- Gives a floor robot's drive wheel its grip on tiles, wood and rugs, and over door sills 20 mm high.
- Datum: wheel axis, with z 0 at the hub's inner rim edge.
- The hub is an ABS drum, 58 mm across at z 0 and 57.6 at z 18. The tyre must not creep or turn on it.
- Rolling diameter 70 mm, fixed by the gearing and ride height.
- The housing leaves a radius of 36 mm. Its wall is 3.3 mm beyond z 0, and a gearbox stands 1.5 mm beyond z 18.
- Load 20 N. Torque 0.15 N m rated, 0.6 N m peak, both ways.
- Water, dust and hair on the floor.
- Two per robot, so 600,000 a year.

A loose rubber ring could creep on a smooth drum, so the tyre is moulded straight onto the hub in a TPE grade that bonds to ABS. At peak torque the bond carries 600 / 29 = 21 N over about 3,280 mm², or 0.006 MPa.

The band is 3 mm thick and 18 mm wide, the full width of the drum. Lugs 3 mm high stand on it and bring the diameter to 70 mm. They bite on a sill's edge, where a smooth tyre would slip on a damp floor.

There are two rows of 20 lugs, shifted by half a pitch. Each lug covers 10.8 of its 18 degrees, so one row's lugs bridge the other's gaps and the wheel always stands on rubber. The rows meet near the middle of the width. From there band and lugs taper by 1 degree to each side, so the mould can part between them.

CAD program (build123d, mm):

```python
"""Tyre, drawn with z 0 on the gearbox's face; the hub's inner rim edge, which is the brief's z 0, lies at z -19.5."""

import math
from build123d import *

DRAFT = 0.6
TRACK, WHEEL_R, HUB_R, TYRE_W, LUGS = 240, 35, 29, 20, 20
CASE_X = 131


def polar(r, angle, centre=(0, 0)):
    return centre[0] + r * math.cos(math.radians(angle)), centre[1] + r * math.sin(math.radians(angle))


def disc(at, d):
    return Face(Wire.make_circle(d / 2, Plane((at[0], at[1], 0))))


def polygon(points):
    """A face through (x, y) or (x, y, corner radius)."""
    area = sum(a[0] * b[1] - a[1] * b[0] for a, b in zip(points, [*points[1:], points[0]]))
    face = Face(Wire.make_polygon([p[:2] for p in (points if area > 0 else points[::-1])]))
    for x, y, r in (p for p in points if len(p) > 2 and p[2]):
        face = face.fillet_2d(r, [face.vertices().sort_by_distance((x, y, 0))[0]])
    return face


def sector(r0, r1, a0, a1, centre=(0, 0)):
    arcs = [Edge.make_three_point_arc(*[polar(r, a, centre) for a in (a0, (a0 + a1) / 2, a1)]) for r in (r1, r0)]
    face = Face(Wire([arcs[0], Edge.make_line(arcs[0] @ 1, arcs[1] @ 1), arcs[1], Edge.make_line(arcs[1] @ 0, arcs[0] @ 0)]))
    return face if face.normal_at().Z > 0 else -face


def prisms(outline, start, end, draft=DRAFT, on=Plane.XY, r=0):
    """Solids that have the outline at start and narrow toward end by the draft; r rounds their edges at end."""
    way, solids = on.z_dir * (end - start), []
    for face in [f for o in (outline if isinstance(outline, list) else [outline]) for f in o.faces()]:
        solid = Solid.extrude(on.offset(start) * face, way)
        walls = [f for f in solid.faces() if abs(f.normal_at().dot(on.z_dir)) < 0.5]
        solid = solid.draft(walls, Plane(on.offset(start).origin, z_dir=way), draft) if draft else solid
        solids.append(solid.fillet(r, solid.faces().sort_by(Axis(on.origin, way))[-1].edges()) if r else solid)
    return solids


def turned(profile, at=(0, 0)):
    """A solid of revolution about z from (r, z) or (r, z, corner radius); its seam lies in front."""
    return Pos(at[0], at[1]) * Solid.revolve(Plane.YZ * polygon(profile), 360, Axis.Z)


def grow(outline, start, end, draft=DRAFT, on=Plane.XY, r=0):
    """Extrudes a wall, rib or boss, narrowing from start to end."""
    add(prisms(outline, start, end, draft, on, r))


TYRE_Z = (TRACK / 2 - TYRE_W / 2 - CASE_X, TRACK / 2 + TYRE_W / 2 - CASE_X)


def hub_drum():
    inner, outer = TYRE_Z
    return turned([(0, inner), (8, inner), (HUB_R, inner + 1.5), (HUB_R - 0.2, outer - 0.5), (0, outer - 0.5)])


inner, outer = TYRE_Z
middle, pitch = (inner + outer) / 2, 360 / LUGS
with BuildPart() as tyre:
    for end, phase in ((inner + 1.5, 0), (outer - 0.5, pitch / 2)):
        grow(disc((0, 0), 2 * WHEEL_R - 6), middle, end, 1)
        grow([sector(WHEEL_R - 4, WHEEL_R, k * pitch + phase - 5.4, k * pitch + phase + 5.4) for k in range(LUGS)], middle, end, 1)
    add(hub_drum(), mode=Mode.SUBTRACT)

result = tyre.part
```
